When a robot backs on to its dock, two sprung contacts meet two metal strips on its round plastic base. Design the strip; both are alike, 4,000 a year.

Requirements, from the robot's vertical axis, y forward:

- Current 8 A; contact force 10 N; several dockings a day, with sliding.
- The shell's outside radius is 255.7 mm at one strip and 254.5 mm at the other. The contact face must stand proud of both.
- The shell has an opening of 120.6 × 12.6 mm for each strip. The strip goes in from inside.
- A plastic pad backs the strip between x −52 and 52.
- Inside, two bosses with M3 threads end at y −234, x ±71. The charging lead's ring terminal goes under one of these screws.
- Damp mopping; no sharp edges outside.

The strip has to conduct, bend tightly and resist wear, so I take 0.8 mm brass C260 with 5 µm of nickel. It is laser cut and formed on a multi-slide. The section of 0.8 × 12 mm carries 8 A at 0.8 A/mm².

The face is an arc of 257 mm outside radius, so it stands 1.3 mm proud of the shell at one place and 2.5 mm at the other. One shape serves both. It is 120 × 12 mm, which leaves 0.3 mm all round in the opening.

At each end the strip turns inward through a 1 mm inside radius, so no cut end faces out. It runs back to y −234 and turns outward into a foot with a 3.4 mm hole. The feet are wider apart than the opening, so the strip cannot be pulled out. The pad takes the contact force, and the thin arc need not act as a spring.

The two long edges of the face are laser cuts, and they stand wholly outside the shell, where a hand or a mop meets them: even the strip's back is 0.5 mm proud at one place and 1.7 mm at the other. Left square, they would be sharp. So the strip's two long edges are rounded to 0.3 mm on both sides, on the flat blank and before the nickel goes on.

The model, in FreeCAD:

```python
"""Charging strip. An arc that follows the shell, with a leg and a foot at each end."""

import math
import FreeCAD as App
import Part
from FreeCAD import Vector

SIDES = (1, -1)  # right, left
CLEAR = {3: 3.4, 4: 4.5, 5: 5.5, 6: 6.6}  # ISO 273 clearance holes
STRIP_L = 120
STRIP_W = 12
STRIP_T = 0.8
STRIP_R = 257
STRIP_FOOT_Y = -234
STRIP_SCREW_X = 71
EDGE_ROUND = 0.3  # on both sides of the flat blank, before plating


def tan(angle):
    return math.tan(math.radians(angle))


def polar(length, angle):
    return length * math.cos(math.radians(angle)), length * math.sin(math.radians(angle))


def fillet_polyline(points, radii):
    """The edges of an open polyline, with a radius for each inner corner."""
    edges = []
    start = points[0]
    for before, corner, after, r in zip(points, points[1:], points[2:], radii):
        u = (before - corner).normalize()
        v = (after - corner).normalize()
        half = u.getAngle(v) / 2
        a = corner + u * (r / math.tan(half))
        b = corner + v * (r / math.tan(half))
        mid = corner + (u + v).normalize() * (r / math.sin(half) - r)
        edges.append(Part.LineSegment(start, a).toShape())
        edges.append(Part.Arc(a, mid, b).toShape())
        start = b
    edges.append(Part.LineSegment(start, points[-1]).toShape())
    return edges


leg, radius, foot = STRIP_L / 2 - STRIP_T / 2, STRIP_R - STRIP_T / 2, STRIP_FOOT_Y + STRIP_T / 2
arc_angle = 12
bend = 1 + STRIP_T / 2
end_x = STRIP_SCREW_X + 6

# Outer and inner outline, half the thickness to each side of the middle line
outlines = []
for d in (STRIP_T / 2, -STRIP_T / 2):
    x, y = polar(radius + d, arc_angle - 90)
    arc = Part.Arc(Vector(-x, y, 0), Vector(0, -radius - d, 0), Vector(x, y, 0)).toShape()
    legs = []
    for s in SIDES:
        points = [
            Vector(s * x, y, 0),
            Vector(s * (leg + d), y + (leg + d - x) * tan(arc_angle), 0),
            Vector(s * (leg + d), foot - d, 0),
            Vector(s * end_x, foot - d, 0),
        ]
        legs.append(fillet_polyline(points, (bend + d, bend - d)))
    right, left = legs
    outlines.append(left[::-1] + [arc] + right)
outer, inner = outlines

ends = []
for s in SIDES:
    ends.append(Part.LineSegment(Vector(s * end_x, foot - STRIP_T / 2, 0), Vector(s * end_x, foot + STRIP_T / 2, 0)).toShape())
right_end, left_end = ends

profile = Part.Face(Part.Wire(outer + [right_end] + inner[::-1] + [left_end]))
profile.translate(Vector(0, 0, -STRIP_W / 2))
strip = profile.extrude(Vector(0, 0, STRIP_W))
rims = [e for e in strip.Edges if abs(abs(e.CenterOfMass.z) - STRIP_W / 2) < 1e-4]
strip = strip.makeFillet(EDGE_ROUND, rims)

for s in SIDES:
    strip = strip.cut(Part.makeCylinder(CLEAR[3] / 2, 2, Vector(s * STRIP_SCREW_X, foot - 1, 0), Vector(0, 1, 0)))

result = strip
Part.show(result)
```
